Needed 3,000 times a year: the carrier for a tachometer's ring magnet (32 mm bore, 39 mm outside, 10 mm long, six poles) on the tail of a motor shaft. Measured back from the shaft's shoulder, the tail is 14 mm across with a 4 mm wide key that stands 1.5 mm out of it, the magnet must lie at 6 to 16 mm inside a stator of 40 mm bore, a circuit board with a 25 mm hole lies at 25 to 26.6 mm, and at 29 mm a second sensor disc bears on the carrier, with a nut behind it that clamps both. The torque is negligible, the speed 2,000 rpm and the air about 110 °C.

The magnet needs iron behind it and the load is next to nothing, so I choose free-cutting steel, turned from bar with a broached keyway.

The hub is 29 mm long and doubles as the spacer between the shaft's shoulder and the second disc, so one nut holds everything. A 36 mm collar, 6 mm long, stops the magnet at its station and stays smaller than the magnet.

The magnet's seat is 31.9 mm, which leaves 0.05 mm all round for glue; a 0.5 mm chamfer leads the ring on.

Behind the magnet the hub drops to a 22 mm sleeve, which passes the board's hole with 1.5 mm to spare all round. At the corners of the keyway the sleeve still has 2 mm of wall.

The model, in build123d:

```python
"""Tacho hub; z = 0 is the end that meets the second disc, and the end at the shaft's shoulder is at z = 29.

Names that end in _X are stations along the shaft from the motor's mounting face, negative toward the tail; the shoulder is at TAIL_X.
"""

from build123d import *

LEAD_IN = 0.5
GLUE_LINE = 0.05
TAIL_X = -257
TAIL_KEY = (4, 25)
TAIL_KEY_SUNK = 2.5
TACHO_X = -264
TACHO_MAGNET = (32, 39, 10)
TACHO_HUB_BORE, TACHO_SLEEVE_D, TACHO_COLLAR_D = 14, 22, 36
TACHO_MAGNET_X = TACHO_X + 1
POLE_RING_X = -286


def mirrored(points):
    """A closed outline from its half above the x axis."""
    return [*points, *[(p[0], -p[1], *p[2:]) for p in reversed(points)]]


def outline(points, plane=Plane.XY):
    """A sketch through corners (u, v) or (u, v, radius)."""
    with BuildSketch() as sketch:
        Polygon(*[p[:2] for p in points], align=None)
        for radius in {p[2] for p in points if len(p) > 2}:
            spots = [Vector(*p[:2]) for p in points if p[2:] == (radius,)]
            fillet([v for v in sketch.vertices() if any((Vector(v) - s).length < 1e-4 for s in spots)], radius)
    face = sketch.sketch.face()
    return plane * (face if face.normal_at().Z > 0 else -face)


def half_section(points):
    """The sketch of a turned shape through corners (radius, z)."""
    return outline(points, Plane.XZ)


def keyway_top(bore, key, sunk):
    return bore / 2 - sunk + key[0] + 0.3


def keyway_sketch(bore, key, sunk):
    """A hub's keyway, along +x."""
    top = keyway_top(bore, key, sunk)
    return outline(mirrored([(top, key[0] / 2 + 0.01), (0, key[0] / 2 + 0.01)]))


TACHO_HUB_L = TAIL_X - POLE_RING_X
TACHO_HUB = [(TACHO_SLEEVE_D / 2, 0), (TACHO_SLEEVE_D / 2, TACHO_MAGNET_X - TACHO_MAGNET[2] - POLE_RING_X), (TACHO_MAGNET[0] / 2 - GLUE_LINE - LEAD_IN, TACHO_MAGNET_X - TACHO_MAGNET[2] - POLE_RING_X),
             (TACHO_MAGNET[0] / 2 - GLUE_LINE, TACHO_MAGNET_X - TACHO_MAGNET[2] - POLE_RING_X + LEAD_IN), (TACHO_MAGNET[0] / 2 - GLUE_LINE, TACHO_MAGNET_X - POLE_RING_X),
             (TACHO_COLLAR_D / 2, TACHO_MAGNET_X - POLE_RING_X), (TACHO_COLLAR_D / 2, TACHO_HUB_L)]
outside = TACHO_HUB

r, length = TACHO_HUB_BORE / 2, outside[-1][1]
with BuildPart() as hub:
    revolve(half_section([*outside, (r + LEAD_IN, length), (r, length - LEAD_IN), (r, LEAD_IN), (r + LEAD_IN, 0)]), Axis.Z)
    extrude(keyway_sketch(TACHO_HUB_BORE, TAIL_KEY, TAIL_KEY_SUNK), amount=length, mode=Mode.SUBTRACT)

result = hub.part
```
